Nitrogen on one side of this diaphragm pushes photoresist on the other. Heights are from the joint face, positive on the gas side, all on the pump's axis.

The liquid head has a 68 mm recess. Its clamping land, 57 to 62 mm in diameter, lies at -2.5 mm, and inside it a dish curves down to a flat 20 mm floor at -5 mm. On the gas side a 58.8 mm nose reaches inside the rim to -2.15 mm; from there a matching dish rises from 57 mm diameter to 20 mm at 0.35 mm, and a bush stops the moving centre 2.5 mm above the joint face. The joint face clamps the rim with 2,640 N.

The centre drives a 7.8 mm steel stem with an M4 thread, 10 mm deep. It travels 2.5 mm each way, about a million times a year. Pressures on the two sides are nearly equal, up to 0.2 MPa. Resist and solvents must meet no joint and no metal. Quantity: 1,000 a year.

No joint may be wetted, so rim, web, hub and stud are cut from one piece of PTFE. The stud and the wetted side are turned while the disc is still solid; the dry side is milled afterwards, with the wetted side supported.

The rim is 2.5 mm thick and 67.8 mm across, to fill the recess. The hub is 20 mm, like the dish floors, and its M4 stud is 9.5 mm long.

Life depends on the web. It is 0.35 mm thick, with a convolution 1.25 mm high that makes it 18.7 mm long over an 18.5 mm span. That is the length of an S-curve down to either dish floor, so the web bends and does not stretch. Its worst bend goes from a 17.4 mm radius to 52 mm the other way: 0.175 x (1/17.4 + 1/52.3) = 1.3% strain. A million cycles still need a life test.

CAD program (build123d, mm):

```python
"""Pump diaphragm. Thick rim, convoluted web, hub and stud are cut from one piece."""

from build123d import *

STROKE = 5
DIAPHRAGM_D, DIAPHRAGM_T, DIAPHRAGM_RIM_T, DIAPHRAGM_ROOT_R, SPIGOT_PLAY = 68, 0.35, 2.5, 1, 0.2
DISH_RIM_D = 57
DISH_FLOOR_D = 20
DIAPHRAGM_Z = -DIAPHRAGM_RIM_T
DRY_Z = DIAPHRAGM_Z + DIAPHRAGM_T
HUB_STUD_D, HUB_STUD_L, HUB_RELIEF = 4, 9.5, (3, 1.5)


def half_section(points, plane=Plane.XZ, rounds=()):
    """The half section of a round piece from (radius, height) corners; a third item is the centre of an arc that ends there; rounds are (corner, radius)."""
    with BuildSketch(plane) as section:
        with BuildLine():
            for start, end in zip(points, [*points[1:], points[0]]):
                if len(end) == 2:
                    Line(start[:2], end)
                else:
                    first, last = Vector(start[:2]) - end[2], Vector(end[:2]) - end[2]
                    ThreePointArc(start[:2], (first + last).normalized() * first.length + end[2], end[:2])
        make_face()
        for corner, radius in rounds:
            fillet(section.vertices().sort_by_distance(corner)[0], radius)
    return section.sketch


def solid_section(outline, plane=Plane.XZ, rounds=()):
    """The half section between an outline and the axis."""
    return half_section([(0, outline[0][1]), *outline, (0, outline[-1][1])], plane, rounds)


def ogee(start, end, share=0.5):
    """Two arcs that lead from one level to another; the first takes this share of the way."""
    (r0, z0), (r1, z1) = start, end
    radii = ((r1 - r0) ** 2 + (z1 - z0) ** 2) / (2 * (z1 - z0))
    return [(r0 + share * (r1 - r0), z0 + share * (z1 - z0), (r0, z0 + share * radii)), (r1, z1, (r1, z1 - (1 - share) * radii))]


def convolution(z):
    """A face of the diaphragm's web, from the rim in to the hub. It is as long as either dish, so the web bends and never stretches."""
    rim, crest, hub = (DISH_RIM_D / 2, z), ((DISH_RIM_D + DISH_FLOOR_D) / 4, z - STROKE / 4), (DISH_FLOOR_D / 2, z)
    return [rim, *ogee(rim, crest), *ogee(crest, hub)]


def hub_stud_outline():
    """From the tip of the stud to the back of the hub."""
    neck, relief = HUB_RELIEF[0] / 2, HUB_RELIEF[1]
    return [(neck, HUB_STUD_L), (HUB_STUD_D / 2, HUB_STUD_L + neck - HUB_STUD_D / 2), (HUB_STUD_D / 2, relief), (neck, relief), (neck, 0)]


def trough_outline():
    """The dry side, from the back of the rim over the web to the back of the hub."""
    outer, inner, blend_z = DISH_RIM_D / 2, DISH_FLOOR_D / 2, DRY_Z + DIAPHRAGM_ROOT_R
    rim, hub = outer + DIAPHRAGM_ROOT_R, inner - DIAPHRAGM_ROOT_R
    return [(rim, 0), (rim, blend_z), (outer, DRY_Z, (outer, blend_z)), *convolution(DRY_Z)[1:], (hub, blend_z, (inner, blend_z)), (hub, 0)]


rim = (DIAPHRAGM_D - SPIGOT_PLAY) / 2
with BuildPart() as diaphragm:
    revolve(solid_section([*hub_stud_outline(), (rim, 0), (rim, DIAPHRAGM_Z), *convolution(DIAPHRAGM_Z)]), Axis.Z)
    revolve(half_section(trough_outline()), Axis.Z, mode=Mode.SUBTRACT)

result = diaphragm.part
```
